We need a trim plate for the flat front of a drone's nose. It lies on a plastic cover 2.5 mm thick, which has two 3.2 mm holes 68 mm either side of the centre and 9 mm below the joint line with the upper cover; M3 × 6 screws with 0.5 mm washers come through them from inside, and none may show in front. The flat is 170 mm wide and runs from 17 mm above the joint line to 30 mm below it. The plate carries no load, but sees sun, pesticide and a hose every day. Yearly need: 2,000.

Since no screw may show, the plate needs threads in its back. It is a shallow tray with two bosses, 168 × 34 mm and 5 mm deep, and that is an injection moulding. ASA keeps its colour in the sun.

The face is 2 mm thick. The rim slopes at 18°, so that water and dirt run off and the part leaves the mould easily. Only rim and bosses touch the cover.

The bosses are about 8 mm across, with a 4 mm hole for a pressed-in M3 insert 3 mm long. An M3 × 6 screw has 3 mm left after washer and cover, which just fills the insert. The hole is 3.7 mm deep and leaves 1.3 mm under the face. A field of 72 × 16 mm is sunk 1.5 mm into the front, and the wall follows it on the inside, so that the thickness stays even.

The part in FreeCAD (millimetres):

```python
"""Front plate."""

import math
import FreeCAD as App
import Part
from FreeCAD import Vector

SIDES = (1, -1)


def outline(corners, radius, inset, z):
    """A wire with rounded corners, drawn inset from the corners (x, y) at height z."""
    spots = [Vector(x, y, z) for x, y in corners]
    runs = []
    for k, corner in enumerate(spots):
        a = (spots[k - 1] - corner).normalize()
        b = (spots[(k + 1) % len(spots)] - corner).normalize()
        half = a.getAngle(b) / 2
        middle = (a + b).normalize()
        centre = corner + middle * (radius / math.sin(half))
        start = (corner + a * (radius / math.tan(half)) - centre).normalize()
        end = (corner + b * (radius / math.tan(half)) - centre).normalize()
        r = radius - inset
        runs.append((centre + start * r, centre - middle * r, centre + end * r))
    edges = []
    for run, following in zip(runs, runs[1:] + runs[:1]):
        edges.append(Part.Arc(*run).toShape())
        edges.append(Part.LineSegment(run[-1], following[0]).toShape())
    return Part.Wire(edges)


def tapered(corners, radius, inset, z, height, taper):
    """A solid on an outline that narrows upwards by the taper angle."""
    top_inset = inset + height * math.tan(math.radians(taper))
    return Part.makeLoft([outline(corners, radius, inset, z), outline(corners, radius, top_inset, z + height)], True, True)


def rectangle(x0, x1, y0, y1):
    return [(x0, y0), (x1, y0), (x1, y1), (x0, y1)]


def both_sides(half):
    """The corners of a whole outline from those of its +x half."""
    return [*half, *((-x, y) for x, y in reversed(half) if x)]


PLATE_HALF = 84
PLATE_UP = 17
PLATE_DOWN = 18
PLATE_T = 5
PLATE_SCREWS, PLATE_FIELD = [(s * 68, -9) for s in SIDES], (72, 16, 1.5)


def front_plate():
    """A shallow tray with a sunk field and two screw bosses; its rim lies on the cover."""
    rim = both_sides([(PLATE_HALF - 9, -PLATE_DOWN), (PLATE_HALF, -PLATE_DOWN + 10), (PLATE_HALF, PLATE_UP - 11), (PLATE_HALF - 9, PLATE_UP - 1)])

    def tray(inset, height):
        return tapered(rim, 6, inset, 0, height, 18)

    def field(grown):
        w, h, deep = PLATE_FIELD
        sunk = rectangle(-w / 2 - grown, w / 2 + grown, -h / 2 - grown, h / 2 + grown)
        return tapered(sunk, 4 + grown, 0, PLATE_T - deep - grown, PLATE_T, -25)

    room = tray(2.1, PLATE_T - 2).cut(field(2))
    for x, y in PLATE_SCREWS:
        room = room.cut(Part.makeCone(7.6 / 2, 8 / 2, PLATE_T, Vector(x, y, 0)))

    plate = tray(0.01, PLATE_T).cut(field(0)).cut(room)
    for x, y in PLATE_SCREWS:
        plate = plate.cut(Part.makeCylinder(4 / 2, PLATE_T - 1.3 + 1, Vector(x, y, -1)))
    return plate


result = front_plate()
Part.show(result)
```
